Users lock and free a lamp's joint with this grip on the end of an M5 steel screw, whose point is Z = 0 and whose knurled head, 7 mm across, lies between Z = 15.5 and 20. The joint's wall ends at Z = 8.7, the screw's thread must stay bare up to Z = 13.5, and a steel lever's face runs parallel to the screw's axis 11.1 mm away, so the grip must turn past it. Fingers should reach 0.4 N m with ease and may reach 0.6 N m, in a dry room; 100,000 grips are needed a year.

Fingers turn a winged shape with less force than a round one. Two wings 19 mm across their tips need 0.4 / 0.019 = 21 N at each tip, where a plain 12.5 mm knob would need 32 N at its rim. The tips sweep a radius of 9.5 mm and pass the lever with 1.6 mm to spare.

The grip is ABS, moulded straight over the screw's head, so the knurl carries the torque and nothing has to be pressed or glued. A round body of 12.5 mm leaves over 2.6 mm of plastic round the head. The height of 10 mm, from Z = 13.5 to 23.5, covers the head by 3.5 mm.

The wings are 4.4 mm thick. The sides have 1° of draft, and the outer edge is rounded by 0.6 mm for the fingers.

The model, in OpenSCAD:

```openscad
// Knob.

$fn = 96;

DRAFT = 1;
THUMB_D = 5;
THUMB_L = 15.5;
THUMB_HEAD_D = 7;  // knurled
THUMB_HEAD_L = 4.5;
KNOB_D = 12.5;
KNOB_H = 10;
KNOB_Z = 13.5;
WING_L = 19;
WING_T = 4.4;
ROOT_R = 1.5;
EDGE_R = 0.6;
eps = 0.01;

r = KNOB_D / 2;
y = WING_T / 2;
end_x = (WING_L - WING_T) / 2;

// centre of the root fillet
root_y = y + ROOT_R;
root_x = sqrt(pow(r + ROOT_R, 2) - pow(root_y, 2));

// side wall as [inset, height]: drafted, then rounded into the top
edge_steps = 24;
edge_z = KNOB_H - EDGE_R;
edge_inset = edge_z * tan(DRAFT) + EDGE_R / cos(DRAFT);
wall = concat(
    [[0, 0]],
    [for (i = [0 : edge_steps])
        let (a = DRAFT + (90 - DRAFT) * i / edge_steps)
        [edge_inset - EDGE_R * cos(a), edge_z + EDGE_R * sin(a)]]
);

module thumbscrew() {
    cylinder(d = THUMB_D, h = THUMB_L + eps);
    translate([0, 0, THUMB_L])
        cylinder(d = THUMB_HEAD_D, h = THUMB_HEAD_L);
}

// round boss with the drafted, rounded wall
module boss(radius) {
    rotate_extrude()
        polygon(concat(
            [[0, 0]],
            [for (p = wall) [radius - p[0], p[1]]],
            [[0, KNOB_H]]
        ));
}

// hollow of the root fillet, widening towards the top
module root_cutter() {
    rotate_extrude()
        polygon(concat(
            [[0, -eps], [ROOT_R, -eps]],
            [for (p = wall) [ROOT_R + p[0], p[1]]],
            [[ROOT_R + edge_inset, KNOB_H + eps], [0, KNOB_H + eps]]
        ));
}

// fills the corner between the round body and one side of a wing
module root() {
    difference() {
        linear_extrude(KNOB_H)
            polygon([[0, 0], [root_x, 0], [root_x, root_y]]);
        translate([root_x, root_y, 0])
            root_cutter();
    }
}

module wings() {
    hull()
        for (x = [-end_x, end_x])
            translate([x, 0, 0])
                boss(y);
}

module knob() {
    difference() {
        translate([0, 0, KNOB_Z]) {
            boss(r);
            wings();
            for (mx = [0, 1], my = [0, 1])
                mirror([mx, 0, 0])
                    mirror([0, my, 0])
                        root();
        }
        thumbscrew();
    }
}

knob();
```
